Each digit of an air-driven glove has a small hand valve in its line. This part is the housing; the tubes alone carry it.
- Datum: the crossing of plug axis z and flow axis x.
- Two soft tubes, 4 mm bore and 6 mm outside, push on from opposite sides along x.
- The acetal plug is 5.8 mm across at z = 0 and widens upward by 1° a side. It lies in the seat from z = -5.5 to 4.5, and a snap ridge catches below. A slit 1.4 mm wide runs up its tail to z = -2.5 and faces the tubes when the valve is shut: only the 1.3 mm between slit and airway seals there. Its cross hole is 2.4 mm.
- A round lug on the plug, 1.6 mm thick, reaches 4.9 mm from the axis. Its underside is at z = 4.6. A collar round the plug, 7.2 mm across, reaches up to z = 5.4.
- The plug turns 90°, must stop at both ends, and must stay where it is put.
- Turning it should take about 0.03 N m with grease.
- The wings' hub leaves room up to z = 9.4. The next valve is 16 mm away; where it sits 3.5 mm lower, its wings swing over this housing's edge at z = 6.5.
- It holds 1 bar, with no separate seal.
- 100,000 a year.

With no separate seal, the housing itself has to grip the plug. I mould it in thermoplastic rubber of 90 Shore A: soft enough to seal, stiff enough for barbs. The seat follows the plug's 1° taper but is 0.1 mm smaller a side. If it grips with 0.6 MPa over about 150 mm², without the holes, the slit and the lead-in, greased friction of 0.1 at 2.8 mm gives 0.025 N m, close to the 0.03 wanted; to be tested.

The barrel is 10 mm across, which leaves about 2 mm of rubber round the seat. Above it a rim rises 1.6 mm, with a quarter cut away. The lug swings in that gap, and its two ends are the stops. A small ridge before each stop stands 0.3 mm into the lug's path, so the plug clicks past it and stays.

Two barbs, 8 mm long and 5 mm over the crest, hold the tubes. A straight 2.4 mm airway runs through both. One core pin forms the taper, and two side pins shut off against it.

The model, in OpenSCAD:

```openscad
// Valve body. A quarter of its rim is cut away for the plug's lug, which passes a detent before each stop.

$fn = 96;
eps = 0.01;

DRAFT = 1;
LEAD_IN = 0.4;
VALVE_BARB = [4, 8];  // bore, length
BARB_STEM = 0.4;  // over the tube's bore
BARB_CREST = 1;
BARB_WALL = 0.8;
BARREL_R = 5;
BARREL_SPAN = [-5.5, 4.5];
PLUG_R = 2.8;  // of the seat, at the cross hole; the plug itself is 0.1 larger
LUG_R = 0.8;
STOP_R = 3.8;
STOP_H = 1.6;
DETENT_R = 0.5;
DETENT_H = 0.4;
DETENT_L = 1;
DETENT_AT = [4.15, 0.85];

low = BARREL_SPAN[0];
high = BARREL_SPAN[1];

// A hose barb along z; its stem starts root behind the shoulder.
module barb(size, root = 1) {
    bore = size[0];
    long = size[1];
    stem = (bore + BARB_STEM) / 2;
    crest = (bore + BARB_CREST) / 2;
    rotate_extrude()
        polygon([
            [0, -root],
            [stem, -root],
            [stem, 0.55 * long],
            [crest, 0.55 * long + 0.3],
            [bore / 2, long],
            [0, long]
        ]);
}

function airway(size) = size[0] / 2 - BARB_WALL;

// The seat's taper, 0.1 a side inside the plug's.
function seat_radius(z) = PLUG_R + z * tan(DRAFT);

module valve_seat() {
    rotate_extrude()
        polygon([
            [0, low - eps],
            [seat_radius(low - eps), low - eps],
            [seat_radius(high - LEAD_IN), high - LEAD_IN],
            [seat_radius(high) + LEAD_IN, high],
            [seat_radius(high) + LEAD_IN, high + eps],
            [0, high + eps]
        ]);
}

// Widest at the cross hole, drafted both ways.
module barrel() {
    top = high + STOP_H;
    rotate_extrude()
        polygon([
            [0, low],
            [BARREL_R + low * tan(DRAFT), low],
            [BARREL_R, 0],
            [BARREL_R - top * tan(DRAFT), top],
            [0, top]
        ]);
}

module lug_sweep() {
    translate([0, 0, high])
        linear_extrude(STOP_H + eps) {
            circle(STOP_R);
            translate([-LUG_R, -LUG_R])
                square(2 * BARREL_R);
        }
}

module detents() {
    translate([0, 0, high + DETENT_H - DETENT_R]) {
        translate([DETENT_AT[0], DETENT_AT[1], 0])
            rotate([0, 90, 0])
                cylinder(r = DETENT_R, h = DETENT_L, center = true);
        translate([DETENT_AT[1], DETENT_AT[0], 0])
            rotate([90, 0, 0])
                cylinder(r = DETENT_R, h = DETENT_L, center = true);
    }
}

difference() {
    union() {
        difference() {
            barrel();
            lug_sweep();
        }
        detents();
        for (side = [1, -1])  // to the digit, to the manifold
            rotate([0, 90 * side, 0])
                translate([0, 0, BARREL_R])
                    barb(VALVE_BARB, BARREL_R / 2);
    }
    valve_seat();
    rotate([0, 90, 0])
        cylinder(r = airway(VALVE_BARB), h = 2 * (BARREL_R + VALVE_BARB[1] + eps), center = true);
}
```
